A solder wire feeder has a sprung lever in an open pocket at its front. The cover closes most of the pocket's left end. Datum: the point at which the wire aims; X right, Z up, on the feeder's front face.

- M3 threads, 6.5 mm deep, at X 36.5, Z 43 and X 37, Z 78.
- That end of the pocket spans X 48.5 to 63.5, Z 57 to 70.
- A 3 mm finger pin stands out of it at X 56, Z 61. It moves to X 54.4, Z 63.3 when the user lifts the lever, and must stay free.
- A light barrier occupies the face from X 42 rightward, up to Z 57.6.
- A cross bar begins at X 66, Z 72 and runs right.
- The feeder's edges are at X 31 and Z 87. Its lower left corner is cut off by an edge that slopes from X 31, Z 42.1 down to X 49, Z 21.4.
- No load but a touching hand.
- 40 a year.

With no load and only a flat face to sit on, a flat plate is enough. It is laser-cut from 3 mm 5052 sheet, and the odd outline costs nothing extra.

The plate spans X 32 to 66 and Z 39 to 86. Below Z 58 it narrows to a strip that ends at X 41, 1 mm short of the light barrier, and carries the lower screw. The upper screw sits near the left edge too, so both lie away from the pocket.

A square lower left corner, even rounded, would stand 0.65 mm out over the feeder's sloping edge, where a hand could catch on it. So that corner is cut off in a straight line from X 32, Z 42.5 to X 35, Z 39, which keeps it 1 mm inside the edge.

A notch 7 mm wide, open downward from Z 66, lets the finger pin stand through. At rest the pin has 1 mm to the notch's right side; lifted, about 1.4 mm to its left. The right edge slopes back above Z 66 to pass the cross bar. All corners are rounded to 1.5 mm, since a hand works here.

The model, in FreeCAD:

```python
"""Feeder cover, drawn lying flat: the origin and X are the datum's, Y is the datum's Z, and Z points out from the feeder's front face."""

import FreeCAD as App
import Part
from FreeCAD import Vector

METRIC = {2: (0.4, 2.4, 4.3), 2.5: (0.45, 2.9, 5), 3: (0.5, 3.4, 6), 4: (0.7, 4.5, 7.5), 5: (0.8, 5.5, 10), 6: (1, 6.6, 11), 8: (1.25, 9, 15)}
COVER_T = 3
COVER_BOLTS = [(36.5, 43), (37, 78)]
UP = Vector(0, 0, 1)


def drill(shape, places, out, size, depth, seat=0):
    """Clearance holes for screws of that size, counterbored down to seat."""
    for p in places:
        shape = shape.cut(Part.makeCylinder(METRIC[size][1] / 2, depth, p, -out))
        if seat:
            shape = shape.cut(Part.makeCylinder(METRIC[size][2] / 2, seat, p, -out))
    return shape


points = [(35, 39), (41, 39), (41, 58), (51.5, 58), (51.5, 66), (58.5, 66), (58.5, 58), (62, 58), (66, 66), (62, 74), (62, 86), (32, 86), (32, 42.5)]  # notched for the finger pin, and cut off inside the feeder's sloping edge
shape = Part.Face(Part.makePolygon([Vector(x, y, 0) for x, y in points + points[:1]]))
cover = shape.extrude(UP * COVER_T)
corners = [e for e in cover.Edges if abs(e.CenterOfMass.z - COVER_T / 2) < 1e-6]
cover = cover.makeFillet(1.5, corners)
cover = drill(cover, [Vector(x, z, COVER_T) for x, z in COVER_BOLTS], UP, 3, COVER_T)

result = cover
Part.show(result)
```
